- Covers the bearing side of a painting robot's elbow, where the cable harness turns into the forearm.
- Datum: elbow axis and the machined rim that the cover closes.
- Rim: 240 mm outside, 206 mm inside, with eight M5 threads on a 224 mm circle. A gasket 0.8 mm thick lies on it.
- The harness, about 15 mm thick, bows out until its centre line is 23 mm beyond the rim, 45 mm from the axis. It flexes as the elbow turns, and must not rub.
- A hose bundle passes over the middle, 65 mm from the rim.
- 10 mbar inside; solvent and wet overspray outside, wiped often.
- Yearly need: 200.

The harness reaches about 30 mm beyond the rim, and the hoses outside allow 65 mm. A dome 56 mm high with a 5 mm wall is 51 mm deep inside. That leaves nearly 20 mm over the moving cables and 8 mm to the hoses.

At 200 a year a sand casting in A356 suits this shape: one plain pattern, no core. The side has 2.4° of draft outside and 2.3° inside. A 30 mm edge radius and a crowned top leave no ledge above the flange and are easy to wipe.

The flange is 7 mm thick and faced, so it presses the gasket evenly between screws 88 mm apart. The wall starts at 106 mm radius, and the screw circle is at 112 mm, which clears an 8.5 mm screw head by 1.75 mm. The eight holes are 5.5 mm. Paint finishes the outside.

The part in FreeCAD (millimetres):

```python
"""Elbow cover."""

import math

import FreeCAD as App
import Part
from FreeCAD import Vector


def circle_of(pcd, count, start=0.0):
    return arc_of(pcd / 2, [start + 360 * k / count for k in range(count)])


def arc_of(radius, angles):
    return [(radius * math.cos(math.radians(a)), radius * math.sin(math.radians(a))) for a in angles]


CLEARANCE = {3: 3.4, 4: 4.5, 5: 5.5, 6: 6.6, 8: 9, 10: 11, 16: 18}
DRAFT = 1.5
HEAD_R = 120
ELBOW_COVER_SPOTS = circle_of(2 * HEAD_R - 16, 8, 22.5)
COVER_FLANGE, COVER_WALL = 7, 5
ELBOW_COVER = (HEAD_R, 56, 30, 14)


def rounded(corners):
    """Each corner (radius, z, rounding) as (entry, middle, exit) of its arc. A sharp corner has no middle."""
    points = [Vector(corner[0], 0, corner[1]) for corner in corners]
    out = []
    for k, corner in enumerate(corners):
        here, radius = points[k], corner[2] if len(corner) > 2 else 0
        if radius == 0:
            out.append((here, None, here))
            continue
        back = (points[k - 1] - here).normalize()
        ahead = (points[(k + 1) % len(points)] - here).normalize()
        half = back.getAngle(ahead) / 2
        leg = radius / math.tan(half)
        middle = here + (back + ahead).normalize() * (radius / math.sin(half) - radius)
        out.append((here + back * leg, middle, here + ahead * leg))
    return out


def outline(corners):
    """The face within corners (radius, z) or (radius, z, rounding), in the XZ plane."""
    turns, edges = rounded(corners), []
    for (entry, middle, leave), (following, _, _) in zip(turns, turns[1:] + turns[:1]):
        if middle is not None:
            edges.append(Part.Arc(entry, middle, leave).toShape())
        edges.append(Part.LineSegment(leave, following).toShape())
    return Part.Face(Part.Wire(edges))


def turn(profile):
    """Revolves corners (radius, z) about the z axis."""
    return outline(profile).revolve(Vector(0, 0, 0), Vector(0, 0, 1), 360)


def cover_profile(rim, height, edge, crown):
    """A round cover from its joint face."""
    foot = rim - 14
    top = foot - height * math.tan(math.radians(DRAFT))
    return [(foot - COVER_WALL, 0), (rim + 0.2, 0), (rim - 0.2, COVER_FLANGE), (foot, COVER_FLANGE, 1.2),
            (top, height - crown, edge), (top / 3, height, rim), (0, height),
            (0, height - COVER_WALL), (top / 3, height - COVER_WALL, rim),
            (top - COVER_WALL, height - crown - COVER_WALL, edge - COVER_WALL)]


def cover_holes(spots):
    return [Part.makeCylinder(CLEARANCE[5] / 2, COVER_FLANGE + 1.5, Vector(x, y, -1)) for x, y in spots]


sizes = ELBOW_COVER

cover = turn(cover_profile(*sizes))
cover = cover.cut(cover_holes(ELBOW_COVER_SPOTS))

result = cover
Part.show(result)
```
